This upright plate closes each end of a carrier's welded frame. Take x from the centre line, positive to the right as each end is seen from outside, and z from the floor.

It stands on a floor plate 8 thick, top at 48, which has slots of 40.2 × 10.2 for tabs at x = ±220 and ±400. Two beams, 12 thick at x = ±280 and 265 high at the top, butt against it. Castor pads lie on it from 286 to 505 on both sides, undersides at 174; each can pull up with 3 kN at x = ±420.

The outer shell is lowered from above. Its switch blocks, 30 wide and 40 high, centred at z = 166, pass through the plate's plane: six at 43 pitch about the centre, and one at x = +345. Leave 5 mm round them.

At the rear, a charging block needs M6 threads at x = ±82, z = 94 and 130, and an isolator M5 threads at x = 130 and 210, z = 112. One piece should serve both ends; 400 a year.

A flat 10 mm plate of S355, laser-cut and tapped, does all of this without a bend. It is 1090 wide. The outer parts stop at 174, under the castor pads, with their corners cut by 40; the middle rises to 265 as far as the beams' outer faces.

The switch blocks arrive from above, so their openings are notches, not holes. One is 260 wide for the row of six, the other 45 wide at x = 345. Both go down to 141, which is 5 below the blocks.

The narrow notch weakens the arm to the castor. There 93 mm of height is left, W = 14.4 cm³, and 3 kN × 97.5 mm gives 20 MPa.

Four tabs enter the floor plate and place the piece for welding. The rear threads are cut in both pieces, so there is only one kind to stock.

The part in build123d (millimetres):

```python
"""End member, drawn lying flat: y is the brief's height z, and the thickness runs outward from z = 0."""

from functools import cache
from build123d import *

def grid(xs, ys):
    return [(x, y) for x in xs for y in ys]


def pm(*values):
    """Each value on both sides of zero."""
    return [side * v for v in values for side in (-1, 1)]


def about(centres, offsets):
    return [(x + u, y + v) for x, y in centres for u, v in offsets]


CLEARANCE = 40
CONTROL_Z = 166
POCKET_R = 8
BUTTON_PITCH = 43
BUTTON_X = [BUTTON_PITCH * (k - 2.5) for k in range(6)]  # power, mode, reset, brake release, start, pause
STOP_X = 345
CONTACT_BLOCK = (30, 40, 45)
CONTACT_ROOM = 5
CHARGE_Z = 112
CHARGE_SCREWS = grid(pm(82), pm(18))
ISOLATOR_X = 170
ISOLATOR_SCREWS = grid(pm(40), [0])
FLOOR_T = 8
BEAM_T = 12
MEMBER_T = 10
FLOOR_Z = CLEARANCE + FLOOR_T
BEAM_X = 280
MEMBER_X = 545
FRAME_TOP = 265
BEAM_OUT, HALVING_Z = BEAM_X + BEAM_T / 2, (FLOOR_Z + FRAME_TOP) / 2
TAB = 40
TAB_H = 6
END_TABS = pm(220, 400)
CASTOR_H = 175
CASTOR_PAD_X = 505
FACING = 1
CASTOR_PAD_UNDER = CASTOR_H - FACING
CUT = Mode.SUBTRACT


def holes(d, at):
    with Locations(*at):
        Circle(d / 2, mode=CUT)


def opening(w, h, r, *at):
    with Locations(*at):
        RectangleRounded(w, h, r, mode=CUT)


END_TAPS = {5: about([(ISOLATOR_X, CHARGE_Z)], ISOLATOR_SCREWS), 6: about([(0, CHARGE_Z)], CHARGE_SCREWS)}
CONTACT_W = CONTACT_BLOCK[0] + 3 * CONTACT_ROOM
CONTACT_H = CONTACT_BLOCK[1] + 2 * CONTACT_ROOM


def tabs(at):
    with Locations(*grid(at, [FLOOR_Z])):
        Rectangle(TAB, TAB_H, align=(Align.CENTER, Align.MAX))


def tapped(taps):
    for d, at in taps.items():
        holes(d, at)


@cache
def make_end_member():
    with BuildPart() as p:
        with BuildSketch():
            with Locations((0, FLOOR_Z)):
                Rectangle(2 * MEMBER_X, CASTOR_PAD_UNDER - FLOOR_Z, align=(Align.CENTER, Align.MIN))
            chamfer(vertices().group_by(Axis.Y)[-1], MEMBER_X - CASTOR_PAD_X)
            with Locations((0, HALVING_Z)):
                Rectangle(2 * BEAM_OUT, FRAME_TOP - FLOOR_Z)
            for x, w in ((0, 2 * BUTTON_X[-1] + CONTACT_W), (STOP_X, CONTACT_W)):  # the shell's contact blocks come down into these
                opening(w, 2 * (FRAME_TOP - CONTROL_Z) + CONTACT_H, POCKET_R, (x, FRAME_TOP))
            tabs(END_TABS)
            tapped(END_TAPS)
        extrude(amount=MEMBER_T)
    return p.part


result = make_end_member()
```
